Every 2,000 hours someone opens a compressor's intake filter with oily hands and no tools. This is its lid. It also has to keep the paper element from rising.

The top of the filter bowl's rim is the datum. The rim is 94 mm in diameter, and below it the bowl stays that size for 17 mm. Three cams stand 0.8 mm out of the rim, evenly spaced. Their peaks are 3 mm below the datum, and their backs slope at 45° so that a lid can ride off them. The element's soft cap is 64 mm in diameter and ends 10 mm above the datum.

No pressure acts on the lid, but the machine shakes. The surroundings reach 60 °C, with dust and oil mist. We need 1,500 a year.

The lid must snap on and let go by hand thousands of hours later, so it needs a plastic that flexes without cracking and ignores oil. PP does both, and injection moulding forms the snap in the same shot.

The lid rests on the rim. Its skirt, 100 mm in diameter, reaches 13 mm down over it. Inside runs a low ledge that hooks 0.45 mm under each cam. It is shallow enough to strip off the mould's core, so the tool needs no slides. Below the ledge the skirt widens, to lead the lid onto the cams.

The roof is 2 mm thick, and its underside is 10 mm above the rim, where it just meets the element's cap and keeps it down.

Four sets of five ribs round the shoulder give oily fingers a grip. The sprue sits in the middle, so the plastic fills the round shape evenly.

CAD program (CadQuery, mm):

```python
"""Filter lid, in its place on the bowl: z = 0 is the bowl's foot, and the top of the rim is at z = 102."""

import cadquery as cq

DRAFT = 1.5
BOWL_ZS = (22, 30, 85)
BOWL_RIM_D = 94
BOWL_H = 102
LID_D = 100
FILTER_H = 114
FILTER_WALL = 2
BEAD = 0.8
BEAD_Z = BOWL_H - 3


def outline(*corners):
    """A polygon; a third number on a corner is its radius."""
    points = [corner[:2] for corner in corners]
    sketch = cq.Sketch().polygon(points + points[:1])
    for corner in corners:
        if len(corner) > 2:
            nearest = cq.selectors.NearestToPointSelector((*corner[:2], 0))
            sketch = sketch.reset().vertices(nearest).fillet(corner[2])
    return sketch.reset()


def turned(*corners):
    """A section of (radius, z) revolved about the z axis."""
    return cq.Workplane("XZ").placeSketch(outline(*corners)).revolve(360, (0, 0), (0, 1))


def blend(body, tool, radius):
    """Joins tool to body and fillets the seam between them."""

    def on_seam(edge):
        middle = cq.Vertex.makeVertex(*edge.positionAt(0.5).toTuple())
        return all(middle.distance(shape.val()) < 1e-4 for shape in (body, tool))

    return body.union(tool).edges().filter(on_seam).fillet(radius)


w, r, rim, low = FILTER_WALL, LID_D / 2, BOWL_RIM_D / 2, BOWL_ZS[-1] + 4
lid = turned(
    (rim + 1, low), (r, low), (r - 0.3, BOWL_H + w, 3), (r - 12, FILTER_H, 6), (0, FILTER_H),
    (0, FILTER_H - w), (r - 12.7, FILTER_H - w, 4), (rim - 1.1, BOWL_H + 2.5, 1), (rim - 1, BOWL_H),
    (rim + BEAD + 0.05, BOWL_H, 0.6), (rim + BEAD + 0.1, BEAD_Z - 0.35, 0.5),
    (rim + 0.35, BEAD_Z - 0.9), (rim + 0.4, BEAD_Z - 3),
)

# four sets of grip ribs
rib_places = [
    cq.Location((0, 0, 0), (0, 0, 1), start + angle) * cq.Location((r - 7, 0, 0))
    for start in (0, 90, 180, 270)
    for angle in (5, 10, 15, 20, 25)
]
ribs = (
    cq.Workplane("XY", origin=(0, 0, BOWL_H))
    .pushPoints(rib_places)
    .rect(16, 1.8)
    .extrude(FILTER_H - BOWL_H, taper=DRAFT)
    .intersect(
        turned((r - 13, FILTER_H - 1.5), (r - 1.5, BOWL_H + 1.5), (r - 2, FILTER_H - 5, 2), (r - 9, FILTER_H - 0.5))
    )
)

result = blend(lid, ribs, 0.5)
```
